- Guides a flexible circuit off the side of a disk drive's swinging arm, so that its moving loop never pulls on the soldered end.
- Datum: a flat seat on the arm's flank is y = 0, x runs along it toward the coil, z is the height above the drive's underside.
- Seat: x −11 to 2.2 with a 1.5 fillet at each end, z 14 to 22.4. The arm's body ends at about x −0.5; beyond that the seat is only the edge of the coil fork's prong, z 15.5 to 17.5.
- Circuit: 7 mm wide, 0.12 thick, at z 14 to 21, glued to this part. It must not bend tighter than 0.8 radius, and must leave turned by 155° from +x, away from the seat.
- Amplifier chip on the circuit: 3 × 5 × 0.6, centred at x −5.5, giving off 0.8 W, which the arm must take up.
- Seeks load it with about 0.3 N, and a 300 g knock with about 1 N. Extra mass slows the arm.
- One per drive, 2,000,000 a year.

The hook is a strip of aluminium 5052, 0.5 thick and 7 high like the circuit. Aluminium carries the chip's heat into the arm and keeps the part to about 0.16 g; steel would weigh three times that.

A straight leg 10.2 long is bonded to the seat from x −9.5 to 0.7. Its last 1.2 has only the prong behind it; the 9 before that give 63 mm² of bond, ample for 1 N. It backs the whole chip and stops where the seat's end fillets begin. The strip then turns through 155° with an inside radius of 1. The circuit is glued to that inside face all the way round, so the metal sets its bend and the free loop cannot sharpen it; unglued, a pull would lift it off the hollow side and fold it tighter. A tail 3.5 long gives it a straight exit in the required direction. The tail ends about 2 short of the chip, which stays open for soldering.

There are no holes or tabs. The strip is blanked, hooked over a mandrel on a multi-slide and tumbled.

The part in CadQuery (millimetres):

```python
"""Flex hook."""

import math

import cadquery as cq

HOOK_T = 0.5
HOOK_R = 1
HOOK_ANGLE = 155
HOOK_START = -9.5
HOOK_LEGS = (10.2, 3.5)
FLEX_Z = (14, 21)

BEND_X = HOOK_START + HOOK_LEGS[0]
BEND_Y = HOOK_T + HOOK_R


def bend_point(radius, angle):
    """A point on the bend, at an angle from where the first leg ends."""
    a = math.radians(angle)
    return (BEND_X + radius * math.sin(a), BEND_Y - radius * math.cos(a))


a = math.radians(HOOK_ANGLE)
tail = (HOOK_LEGS[1] * math.cos(a), HOOK_LEGS[1] * math.sin(a))
outer_r = HOOK_R + HOOK_T

hook = (
    cq.Workplane("XY")
    .workplane(offset=FLEX_Z[0])
    .moveTo(HOOK_START, 0)
    .lineTo(BEND_X, 0)
    .threePointArc(bend_point(outer_r, HOOK_ANGLE / 2), bend_point(outer_r, HOOK_ANGLE))
    .line(tail[0], tail[1])
    .line(-HOOK_T * math.sin(a), HOOK_T * math.cos(a))
    .lineTo(*bend_point(HOOK_R, HOOK_ANGLE))
    .threePointArc(bend_point(HOOK_R, HOOK_ANGLE / 2), (BEND_X, HOOK_T))
    .lineTo(HOOK_START, HOOK_T)
    .close()
    .extrude(FLEX_Z[1] - FLEX_Z[0])
)

result = hook
```
